This is the housing for a side brush's three-stage gearbox. It works close to the floor, among dust and hair. Datum: output axis, z = 0 at the case's underside, motor towards −x.

- The output gear is 29.6 mm across its teeth, from z 2.5. Its nylon journal, 10.08 mm, leaves downwards and must be guided here.
- Two more gears of the same diameter turn on steel pins, 2 × 14 mm, at x −18 and −36. Pin feet are at z −0.8 and 1.7; wheel tops are at z 10.9 and 14.3.
- The motor's pinion, 8.8 mm across, enters from above at x −54.
- Two chassis posts support the case at z 0, at x 20.5 and −74.5.
- Below, the brush hub begins at z −5.3 and the chassis collar at z −5.

The brush can jam at 0.15 N·m. A motor-carrying lid of acetal is welded on to close the top. Yearly need: 120,000.

I choose acetal because the case can then be its own bearing: nylon runs well on it, and a jam loads the journal lightly. The tooth force is 0.15 / 0.0144 = 10.4 N. Over a bush 10 mm wide and 6.7 mm long, that averages under 0.2 MPa. The weld also calls for acetal, the same plastic as the lid.

The moulding is an open tub, 35 mm wide and 89 mm long, with a 2 mm floor and 1.6 mm sides. It leaves about 1 mm round the gears. The rim stands at z 14.7, just above the highest wheel.

The bush bore tapers from 10.38 to 10.24 mm, which gives the journal 0.16 to 0.30 mm of clearance. It ends at z −4.7, clear of hub and collar. The pins press into 1.97 mm holes, 3.1 and 4 mm deep, with short posts to set the gear heights. Two ears rest on the chassis posts and take its screws, so they also locate the case.

The part in build123d (millimetres):

```python
"""Side gear case."""

import math
from build123d import *

WALL = 2
THIN = 1.6
DRAFT = 0.6
LEAD = 0.3
S_CLEAR = 2.5
MODULE = 0.6
PINION_Z = 12
WHEEL_Z = 48
CENTRES = MODULE * (PINION_Z + WHEEL_Z) / 2
LEVEL_A = 2.5
LEVEL_B = 7.9
LEVEL_C = 11.3
PIN_FEET = {2: (-1.8,), 3: (-0.8, 1.7)}
CASE_R = 17.5
CASE_H = 14.7
TIGHT = 0.08  # the journal's oversize over 10 mm; it still runs free in this case
JOURNAL = 10 + TIGHT
HEX_FROM = -5
SIDE_EARS = [(20.5, 0), (-74.5, 0)]


def polar(r, angle, centre=(0, 0)):
    return centre[0] + r * math.cos(math.radians(angle)), centre[1] + r * math.sin(math.radians(angle))


def polygon(points, r=0):
    area = sum(a[0] * b[1] - a[1] * b[0] for a, b in zip(points, points[1:] + points[:1]))
    with BuildSketch() as sketch:
        Polygon(*(points if area > 0 else points[::-1]), align=None)
        if r:
            fillet(sketch.vertices(), r)
    return sketch.sketch


def disc(d, at=((0, 0),)):
    with BuildSketch() as sketch:
        with Locations(*at):
            Circle(d / 2)
    return sketch.sketch


def slot(d, a, b):
    with BuildSketch() as sketch:
        with Locations(((a[0] + b[0]) / 2, (a[1] + b[1]) / 2)):
            SlotCenterToCenter(math.dist(a, b), d, rotation=math.degrees(math.atan2(b[1] - a[1], b[0] - a[0])))
    return sketch.sketch


def prism(sketch, z0, z1, draft=DRAFT, on=Plane.XY):
    """The sketch at true size at z0, narrowing toward z1."""
    way, solids = on.z_dir * (z1 - z0), []
    for face in sketch.faces():
        solid = Solid.extrude(on.offset(z0).location * face, way)
        if draft:
            sides = [f for f in solid.faces() if f.geom_type != GeomType.PLANE or abs(f.normal_at().dot(on.z_dir)) < 0.5]
            solid = solid.draft(sides, Plane(on.offset(z0).origin, z_dir=way), draft)
        solids.append(solid)
    return Compound(solids)


def pad(sketch, z0, z1, draft=DRAFT, on=Plane.XY):
    """Adds material from its root z0 to its tip z1."""
    add(prism(sketch, z0, z1, draft, on).solids())


def pocket(sketch, z0, z1, draft=DRAFT, on=Plane.XY):
    """Takes material away from the mouth z0 to the floor z1."""
    add(prism(sketch, z0, z1, draft, on).solids(), mode=Mode.SUBTRACT)


def bore(d, z0, z1, at=((0, 0),), on=Plane.XY, draft=0):
    """Holes with a lead-in at the mouth z0."""
    pocket(disc(d, at), z0, z1, draft, on)
    pocket(disc(d + 2 * LEAD, at), z0, z0 + math.copysign(LEAD, z1 - z0), 45, on)


def case_plan(inset=0, stages=3):
    if stages == 3:
        return slot(2 * (CASE_R - inset), (0, 0), (-3 * CENTRES, 0))
    with BuildSketch() as plan:  # a two-stage case, not built here, narrows at both ends
        end, middle = CASE_R - 2.5 - inset, CASE_R - inset
        turn = math.degrees(math.acos((middle - end) / CENTRES))
        add(disc(2 * end, [(0, 0), (-2 * CENTRES, 0)]) + disc(2 * middle, [(-CENTRES, 0)]))
        for x, a in ((0, turn), (-2 * CENTRES, 180 - turn)):
            add(polygon([polar(end, a, (x, 0)), polar(middle, a, (-CENTRES, 0)), polar(middle, -a, (-CENTRES, 0)), polar(end, -a, (x, 0))]))
    return plan.sketch


def pin_places(stages):
    return [(-k * CENTRES, 0) for k in range(1, stages)]


def gear_tub(stages, height):
    """The features that all gear cases share."""
    pad(case_plan(0, stages), 0, height)
    pocket(case_plan(THIN, stages), height, WALL)
    pad(disc(4.2, pin_places(stages)[:1]), 0, PIN_FEET[stages][0] - 1, 0)
    for at, level, foot in zip(pin_places(stages), (LEVEL_B, LEVEL_C), PIN_FEET[stages]):
        pad(disc(4.6, [at]), WALL, level - LEVEL_B + LEVEL_A - 0.2)
        bore(1.97, level - LEVEL_B + LEVEL_A - 0.2, foot, [at])


with BuildPart() as case:
    pad(slot(6, *SIDE_EARS), 0, WALL, 0)
    gear_tub(3, CASE_H)
    pad(disc(14.8), 0, HEX_FROM + 0.3)
    bore(JOURNAL + 0.3, WALL, HEX_FROM + 0.3, draft=DRAFT)
    pocket(disc(S_CLEAR, SIDE_EARS), WALL, 0, 0)

result = case.part
```
